When a robot axis runs past its limit, a lug on the turning side strikes this piece sideways, from either direction; it must hold 17.5 kN without lasting harm, yet give way below 50 kN and absorb up to about 500 J, after which it is replaced. It sits in a slot 20.1 mm wide, straight for 40 mm, that ends at the joint's seam, with two M8 threads on the centre line 10 and 30 mm from the seam. Beyond the seam the turning hub fills the space up to 7.5 mm above the slot's floor, the lug passes above that, and there is 23 mm of depth, which must also hold a rubber pad; we need 1,500 a year.

Two opposite demands meet here: stay elastic at 17.5 kN, fold before 50 kN. A solid nose would only do the first, so the nose is a hollow tongue.

The body is 20 mm wide and 23 high and fills the slot, whose cheeks take the side force. From it a tongue 14 mm high reaches 16 mm past the seam, 9 mm above the slot's floor and so clear of the hub. A pocket 15 × 4 mm and 17 deep, milled from its end, leaves side walls of 2.5 mm and skins of 5 mm that can fold. Absorbing 500 J over 12 mm means a mean force of 42 kN. Nothing stands behind the tongue past the seam, so its two skins, 20 mm wide, carry the blow to the body in shear, and in S355 they yield at 205 MPa. A pocket 10 mm high would leave them 2 mm thick: they would yield at about 16 kN, short of the 17.5, and over 12 mm take only some 200 J. At 5 mm they yield at 41 kN, some 490 J. In bending, 17.5 kN applied 14 mm past the seam stresses the tongue to about 300 MPa, still below yield. Struck that far out, though, it folds in bending before the skins shear: its plastic section modulus of 1,175 mm³ gives way at about 30 kN, which over 12 mm is some 360 J, short of the 500. Only within about 10 mm of the seam does shear decide. A mean of 42 kN at 14 mm takes about 500 MPa in the steel, which S355 reaches only as it hardens. The bar is bought with a mill certificate that shows a yield strength of 355 to 420 MPa; at the upper end the skins yield at 48.5 kN, still below 50. The fold is still to be crash tested, and as the tongue also bends and its steel hardens, the test must settle the pocket's final height.

S355 is ductile enough to crush without cracking. The block is sawn from bar and milled, with two 9 mm holes and seats for the M8 heads.

The part in CadQuery (millimetres):

```python
"""Stop block."""

import cadquery as cq

CLEAR = {3: 3.4, 4: 4.5, 5: 5.5, 6: 6.6, 8: 9, 10: 11, 12: 14}

STOP_BLOCK = (40, 20, 23)
STOP_TONGUE = (16, 14)
STOP_GRIP = 19
STOP_SHOULDER, STOP_SCREWS = 1, (10, 30)
# The pocket leaves two skins of 5, which yield in shear at 41 to 48.5 kN in bar of 355 to 420 MPa.
CRUSH_POCKET = (15, 4, STOP_TONGUE[0] + STOP_SHOULDER)  # length, width and depth, under the rubber pad

length, width, height = STOP_BLOCK
tongue_bottom = height - STOP_TONGUE[1]

# block with its tongue
part = (
    cq.Workplane("XZ")
    .polyline([
        (STOP_SHOULDER, 0),
        (length, 0),
        (length, height),
        (-STOP_TONGUE[0], height),
        (-STOP_TONGUE[0], tongue_bottom),
        (STOP_SHOULDER, tongue_bottom),
    ])
    .close()
    .extrude(width / 2, both=True)
)

# screws and screw seats
part = (
    part.faces(">Z")
    .workplane(origin=(0, 0, height))
    .pushPoints([(s, 0) for s in STOP_SCREWS])
    .cboreHole(CLEAR[8], 14, height - STOP_GRIP)
)

# crush pocket
pocket_length, pocket_width, pocket_depth = CRUSH_POCKET
crush_pocket = (
    cq.Workplane("XY")
    .box(pocket_depth, pocket_length, pocket_width, centered=(False, True, True))
    .edges("|X")
    .fillet(pocket_width / 2 - 0.02)
    .translate((-STOP_TONGUE[0], 0, height - STOP_TONGUE[1] / 2))
)

result = part.cut(crush_pocket)
```
